- Closes the back of a small rover's body between two corner posts, and holds the main switch.
- Datum: middle of the outer face; x to the rover's left, y up, z inward.
- Posts meet it at x ±86. Each brings two M3 screws at y ±7 and a 3 mm dowel at y 0, standing 4 mm out, all at z 4.
- The deck lies on it at y 25.9, with M3 clearance holes at x ±27 and ±81, z 4. The floor passes under it at y -25.9.
- Switch at (-14, -2.9): M20 x 1 threaded body, 17 long, 23 mm bezel outside, 23 mm hexagon nut inside.
- Under the deck near x 46, a nut turns with its corners reaching z 10.3.
- Lifting the rover by its rear rail puts up to 64 N through the deck screws.
- Outdoors, wet grass and mud; 40 a year.

The load is small; the edge threads and the switch shape this wall. I mill it from 7.94 mm 6061-T6 flat bar, which leaves 2.5 mm of metal beside an M3 thread in the edge and stays 2.4 mm clear of the nut turning under the deck.

A solid wall would weigh 191 g (172 x 51.7 x 7.94 mm). One pocket, 149 x 35.7 mm and down to a 2 mm skin, takes out about 85 g. What remains is a frame: 11 mm at the top and 11.5 at the ends, where the blind threads are, and 5 at the bottom, which has none.

The switch hole is 20.2 mm, inside the pocket. The nut's corners sweep a 13.3 mm radius and clear the top rail by 4.4 mm, so it seats flat on the skin. Pocket corners have a 6 mm radius for a stout cutter.

The model, in CadQuery:

```python
"""Rear wall."""

from math import radians, tan
import cadquery as cq

CORNERS = [(1, 1), (1, -1), (-1, -1), (-1, 1)]  # signs of x and y for the four post screws
M2, M3, M4 = 2, 3, 4
M3_DEPTH = 6.8
TAP_LEAD = 2  # drilled beyond the thread, in pitches
PITCH = {M2: 0.4, M3: 0.5, M4: 0.7}
ROCKER_D = 20
BUSH_PLAY = 0.2
DOWEL_D = 3
DOWEL_DEPTH = 4.5
DOWEL_FIT = 0.02
BODY_W = 200
TOP_Z = 114
SHEET = 2.28
WALL_T, POST = 7.94, 14  # the walls keep the faces of 5/16 inch flat bar
THIN_SKIN = 2
END_Z = 60
WALL_TOP = TOP_Z - SHEET
END_H, MID_Z = WALL_TOP - END_Z, (WALL_TOP + END_Z) / 2
END_L = BODY_W - 2 * POST
TOP_RAIL = 11
LOW_RAIL = 5
END_RAIL = 11.5
POCKET_R = 6
END_SCREW_Y = (-81, 81)
SPARE_Y = (-27, 27)
CROSS_SCREW_Z = 7
SWITCH_AT = (-14, 83)  # across and up
END_TAPS = [((y, END_H / 2, WALL_T / 2), (0, -1, 0), M3, M3_DEPTH) for y in END_SCREW_Y + SPARE_Y]
END_TAPS += [((s * END_L / 2, v * CROSS_SCREW_Z, WALL_T / 2), (-s, 0, 0), M3, M3_DEPTH) for s, v in CORNERS]
END_DOWELS = [((s * END_L / 2, 0, WALL_T / 2), (-s, 0, 0), DOWEL_D + DOWEL_FIT) for s in (1, -1)]
SWITCH_HOLE = (SWITCH_AT[0], SWITCH_AT[1] - MID_Z)
END_SPAN = (LOW_RAIL - END_H / 2, END_H / 2 - TOP_RAIL)
POCKET_END = END_L / 2 - END_RAIL
REAR_POCKETS = [(-POCKET_END, POCKET_END, *END_SPAN, THIN_SKIN)]


def tapped_hole(size, depth):
    """A blind thread below the origin, with the tap drill's hole and point under it."""
    core = (size - PITCH[size]) / 2
    drilled = depth + TAP_LEAD * PITCH[size]
    return (
        cq.Workplane("XZ")
        .polyline([(0, 0), (0, -drilled - core / tan(radians(59))), (core, -drilled), (core, -depth), (size / 2, -depth), (size / 2, 0)])
        .close()
        .revolve(360, (0, 0), (0, 1))
    )


def dowel_hole(d):
    """A blind reamed hole below the origin, with the drill's point under it."""
    return (
        cq.Workplane("XZ")
        .polyline([(0, 0), (0, -DOWEL_DEPTH - d / 2 / tan(radians(59))), (d / 2, -DOWEL_DEPTH), (d / 2, 0)])
        .close()
        .revolve(360, (0, 0), (0, 1))
    )


def mouth(at, way):
    return cq.Plane(origin=at, normal=-cq.Vector(way)).location


def pocket(x0, x1, y0, y1, skin):
    return (
        cq.Workplane("XY", origin=((x0 + x1) / 2, (y0 + y1) / 2, skin))
        .rect(x1 - x0, y1 - y0)
        .extrude(WALL_T)
        .edges("|Z")
        .fillet(POCKET_R)
    )


def end_wall(pockets):
    wall = cq.Workplane("XY").box(END_L, END_H, WALL_T, centered=(True, True, False))
    for sizes in pockets:
        wall = wall.cut(pocket(*sizes))
    for at, way, size, depth in END_TAPS:
        wall = wall.cut(tapped_hole(size, depth).val().moved(mouth(at, way)))
    for at, way, d in END_DOWELS:
        wall = wall.cut(dowel_hole(d).val().moved(mouth(at, way)))
    return wall


result = (
    end_wall(REAR_POCKETS)
    .copyWorkplane(cq.Workplane("XY", origin=(0, 0, WALL_T)))
    .pushPoints([SWITCH_HOLE])
    .hole(ROCKER_D + BUSH_PLAY)
)
```
